On a robot's tool a bent steel rod carries a foam core through a braiding machine. Your part holds the rod upright on the tool.

Heights count from its seat, the floor of a 56 mm bore 20 mm deep in the tool's holder. An M16 screw comes up through the middle of that floor and stands 25 mm out of it. The rod is 20 mm thick and lies on the same axis. It starts at 72 mm, has an 8.2 mm cross hole at 86 mm for an M8 screw, and begins to bend at 149 mm.

The core loads the rod with up to 160 N m, in bending or in twist, and the rod must not rattle, since a force sensor sits below. Rods are changed with the core type, by hand tools. Weight counts; fibre dust everywhere. 400 a year.

Everything lies on one axis and weight counts, so the stem is turned from 6061 aluminium.

The lower 120 mm are 56 mm across; the first 20 mm of them sit in the holder's bore, and a 30 mm deep M16 thread takes the screw from below. Above, a 36 mm collar runs up to 148 mm, just short of the rod's bend, to support the rod as far as possible. The rod's bore is 20.25 mm wide and 76 mm deep.

Twist goes through a dowel across stem and rod: 160 N m across 20 mm is 8 kN. The M8 cross screw below it takes over if the dowel ever comes out. Under the screw's head a flat leaves 8.9 mm of metal, which then sees 113 MPa. The far side is tapped, so no nut is needed.

At the seat, the M16 screw's friction alone is too little for the twist. The screw's head can press on aluminium with about 55 kN, and 55,000 × 0.15 × 20 mm is 165 N m, which leaves no margin over 160. So the stem has a hole for a dowel 8 m6 x 24, reamed H7 and 13 mm deep, 18 mm off the axis on the side of the cross screw's head. The holder's designer is asked for the same hole, 12 mm deep, in the floor of the holder's bore. The dowel stands 12 mm deep in each piece; without its chamfered ends 10 mm bear, with 160,000 / (18 × 8 × 10) = 111 MPa. It also sets the rod's direction, and the M16 screw draws the stem down onto it.

A set screw alone doesn't keep the rod from rattling in twist: at about 10 kN it grips the rod with 2 × 0.15 × 10,000 × 10 mm = 30 N m, and beyond that the rod turns 0.6° each way on the M8 screw in its 8.2 mm hole. So the stem has an 8 mm hole right across, at 98 mm and square to the cross screw, for a pull dowel 8 m6 x 50, and the rod's designer is asked for the same hole in every rod. Both are reamed H6, since in H7 the dowel could be 0.009 mm loose; in H6 it can still be 0.003 mm. Pressed in flush, it reaches 11.9 mm into the far wall; without its chamfered end 9.9 mm bear, with 8,000 / (8 × 9.9) = 101 MPa. A dowel that slides in by hand, new or worn, doesn't hold: it is replaced, and if need be the stem or rod with it.

The dowel centres the rod, which could still rock about it in the wider bore. A second M8 thread, at 112 mm, takes a set screw that leans the rod on the bore's mouth and so takes up this play. It is 14 mm above the dowel, so 160 N m load it with 11 kN. Bent the other way, the rod presses on the mouth, 50 mm above the dowel, with (160,000 + 14 × 10,000) / 50 = 6 kN; if only the top 10 mm of the bore bear, that is 6,000 / (20 × 10) = 30 MPa. The set screw is slackened before the dowel is moved, and tightened last.

A screw clamp presses the dowel in, since hammer blows would reach the force sensor; when the rod is changed, a screw in its inside thread draws it out through a sleeve that stands on the stem.

The model, in build123d:

```python
"""Stem. Its axis is z, and its seat, from which the brief counts heights, is at z = 400."""

import math
from collections import namedtuple
from build123d import *

Holes = namedtuple("Holes", "plane spots d depth kind", defaults=["drill"])  # kind: drill, ream, tap, or port (fine thread)
Seat = namedtuple("Seat", "plane d inner high spots lead", defaults=[((0, 0),), 0])  # a milled ring from inner to d, cleared so high; lead: the chamfer at its top


def back(plane, offset=0.0):
    """The plane so far along, looking the other way."""
    return Plane(plane.offset(offset).origin, plane.x_dir, -plane.z_dir)


CENTRE = [(0, 0)]
PLAY = 0.06  # on the diameter of pilots and running fits
LEAD = 0.8
PITCH = {3: 0.5, 4: 0.7, 5: 0.8, 6: 1, 8: 1.25, 10: 1.5, 12: 1.75, 16: 2, 20: 2.5, 24: 3}  # ISO 261
CAP_HEAD = {3: (5.5, 2.5), 4: (7, 3), 5: (8.5, 4), 6: (10, 5), 8: (13, 6), 10: (16, 8), 12: (18, 10), 16: (24, 14)}  # ISO 4762: head, key
STEM_TO = 548
STEM_SET_SCREW = Holes(Plane((28, 0, 512), (0, 0, 1), (1, 0, 0)), CENTRE, 8, 22, "tap")  # keeps the rod from rocking about its dowel
ROD_SCREW = Holes(Plane((19, 0, 486), (0, 0, 1), (1, 0, 0)), CENTRE, 8.2, 19)  # through the rod, in case its dowel comes out
ROD_DOWEL = Holes(Plane((0, 28, 498), (1, 0, 0), (0, 1, 0)), CENTRE, 8, 58, "ream")  # H6, right across, for a pull dowel 8 m6 x 50 that takes the rod's twist
STEM = ([(56 - PLAY, 400, 520), (36, 520, STEM_TO)], [])
SEAT_DOWEL = Holes(back(Plane.XY, STEM[0][0][1]), [(18, 0)], 8, 13, "ream")  # H7, for a dowel 8 m6 x 24 that passes the twist to the holder
ROD_D = 20
ROD_FROM = 472


def outline(points):
    """A face through corners (u, v) or (u, v, radius)."""
    with BuildSketch(mode=Mode.PRIVATE) as sketch:
        with BuildLine():
            Polyline([p[:2] for p in points], close=True)
        make_face()
        for u, v, radius in (p for p in points if len(p) == 3):
            fillet(sketch.vertices().sort_by_distance((u, v, 0))[0], radius)
    return sketch.face()


def turned(points, plane=Plane.XY, mode=Mode.ADD):
    """Revolves an outline of (diameter, place) or (diameter, place, radius) about the plane's z."""
    face = outline([(p[0] / 2, *p[1:]) for p in points])
    return revolve(plane.location * Plane.XZ.location * face, Axis(plane.origin, plane.z_dir), mode=mode)


def pitch_of(holes):
    return 1.5 if holes.kind == "port" else PITCH[holes.d]


def drill_size(holes):
    """The drill for these holes, and how deep its full diameter goes."""
    if holes.kind in ("tap", "port"):
        return round(holes.d - pitch_of(holes), 1), holes.depth + 2 * pitch_of(holes)
    return round(holes.d) - 0.25 if holes.kind == "ream" else holes.d, holes.depth


def point_of(d):
    """The length of a 118 degree drill's point."""
    return d / 2 / math.tan(math.radians(59))


def drill(*groups):
    for holes in groups:
        d, depth = drill_size(holes)
        step = [(holes.d, -holes.depth)] * (d < holes.d) + [(d, -holes.depth)] * (depth > holes.depth)
        with BuildPart(mode=Mode.PRIVATE) as tool:
            turned([(0, 1), (holes.d, 1), *step, (d, -depth), (0, -depth - point_of(d))])
        with Locations(holes.plane), Locations(*holes.spots):
            add(tool.part, mode=Mode.SUBTRACT)


def mill(*seats):
    for seat in seats:
        with BuildPart(mode=Mode.PRIVATE) as tool:
            mouth = [(seat.d + 2 * seat.lead, seat.high)] * bool(seat.lead)
            turned([(seat.inner, 0), (seat.d, 0), (seat.d, seat.high - seat.lead), *mouth, (seat.inner, seat.high)])
        with Locations(seat.plane), Locations(*seat.spots):
            add(tool.part, mode=Mode.SUBTRACT)


def stepped(steps, inside=False):
    """The outline of turned steps, with a lead-in on each edge that stands out."""
    way, points = -1 if inside else 1, []
    for k, (d, start, end) in enumerate(steps):
        before, after = (not 0 <= n < len(steps) or way * (d - steps[n][0]) > 2 * LEAD for n in (k - 1, k + 1))
        points += [(d - way * 2 * LEAD, start), (d, start + LEAD)] if before and d else [(d, start)]
        points += [(d, end - LEAD), (d - way * 2 * LEAD, end)] if after and d else [(d, end)]
    return points


def lathe(outside, inside, plane=Plane.XY):
    """A turned body with its bore."""
    hollow = stepped(inside, True) if inside else []
    start, end = outside[0][1], outside[-1][2]
    if inside and inside[0][1] > start:
        hollow = [(0, start), (0, inside[0][1]), (inside[0][0], inside[0][1]), *hollow[2:]]
    turned(stepped(outside) + (hollow or [(0, start), (0, end)])[::-1], plane)


STEM_HOLES = [Holes(back(Plane.XY, STEM[0][0][1]), CENTRE, 16, 30, "tap"), Holes(Plane.XY.offset(STEM_TO), CENTRE, ROD_D + 0.25, STEM_TO - ROD_FROM), STEM_SET_SCREW,
              ROD_SCREW, Holes(back(ROD_SCREW.plane, -47), CENTRE, 8, 22, "tap"), SEAT_DOWEL, ROD_DOWEL]
ROD_SCREW_SEAT = Seat(ROD_SCREW.plane, CAP_HEAD[8][0] + 2, 0, 10)
steps = STEM
holes = STEM_HOLES
seats = [ROD_SCREW_SEAT]

with BuildPart() as piece:
    lathe(*steps)
    mill(*seats)
    drill(*holes)

result = piece.part
```
